Two leaning legs carry a lifter's cross bar at their feet. Under load the feet try to close, and this piece keeps them apart. Heights and depths are from the bar's axis.
- Legs: 25 deep, centred on the axis, leaning 8.4 degrees from plumb toward each other at the top. Their inner faces are 294.9 apart at a height of 87.5.
- Two tabs of 304 stainless steel, 3 thick, are bolted behind the legs. They reach inward to 110 from the middle, at heights of 70 to 100, with front faces 14 behind the axis. The piece joins these and need not touch the legs.
- Compression: about 330 N.
- A crank and bracket turn below: keep above 65, and within 50 in front of the axis.
- Wet, handled, in full view; 300 a year.

330 N is little for any tube, so joints and looks decide. I take 25 x 25 x 2 square tube in 304, which needs no coating where hands and water reach it. Its flat back lies against both tabs for 37 mm at each end, enough for a weld.

The top is flush with the tabs at 100 and the underside is at 75, clear of the turning parts. The ends are sawn at 8.4 degrees to follow the legs. At mid-height the piece is 293.9 long, which leaves 0.5 mm to each leg: it looks fitted, yet drops in without filing when the welded legs come out slightly close. The load comes in through the tabs, whose middle is 14 mm behind the tube's, so it also bends the tube. 330 N over some 175 mm2 is 1.9 MPa, and 330 N x 14 mm over a section modulus of some 1190 mm3 adds 3.9: under 6 MPa in all, still little for 304.

CAD program (build123d, mm):

```python
"""Cross member. Origin: the tube's middle, 87.5 above the bar's axis and 1.5 behind it; y points rearward, z up.
The heights among the constants count from 160 below the bar's axis."""

from math import cos, radians, sin, tan
from build123d import *

LEG_W = 50
LEG_LEAN = 8.4
LEG_TOP_X, LEG_TOP_Z = 87, 828
MEMBER, MEMBER_WALL, MEMBER_R, MEMBER_TOP_Z = 25, 2, 4, 260
BOSS_L = 30
BOSS_Y = -16
Y = Vector(0, 1, 0)
SIDES = (-1, 1)
LEG_WAY = Vector(-sin(radians(LEG_LEAN)), 0, cos(radians(LEG_LEAN)))
LEG = Plane((0, 0, 0), x_dir=Y.cross(LEG_WAY), z_dir=LEG_WAY)
BOSS_BACK_Y = BOSS_Y + BOSS_L
MEMBER_AT = Vector(0, BOSS_BACK_Y - MEMBER / 2, MEMBER_TOP_Z - MEMBER / 2)
MEMBER_HALF = LEG_TOP_X + (LEG_TOP_Z - MEMBER_AT.Z) * tan(radians(LEG_LEAN)) - LEG_W / 2 / LEG_WAY.Z - 0.5


def box_section(w, h, wall, r, plane=Plane.XY):
    with BuildSketch(plane) as outline:
        RectangleRounded(w, h, r)
        RectangleRounded(w - 2 * wall, h - 2 * wall, r - wall, mode=Mode.SUBTRACT)
    return outline.sketch


with BuildPart() as member:
    extrude(box_section(MEMBER, MEMBER, MEMBER_WALL, MEMBER_R, Plane.YZ), MEMBER_HALF + MEMBER, both=True)
    for s in SIDES:
        split(bisect_by=Plane((s * MEMBER_HALF, 0, 0), z_dir=(s * LEG.x_dir.X, 0, LEG.x_dir.Z)), keep=Keep.BOTTOM)

result = member.part
```
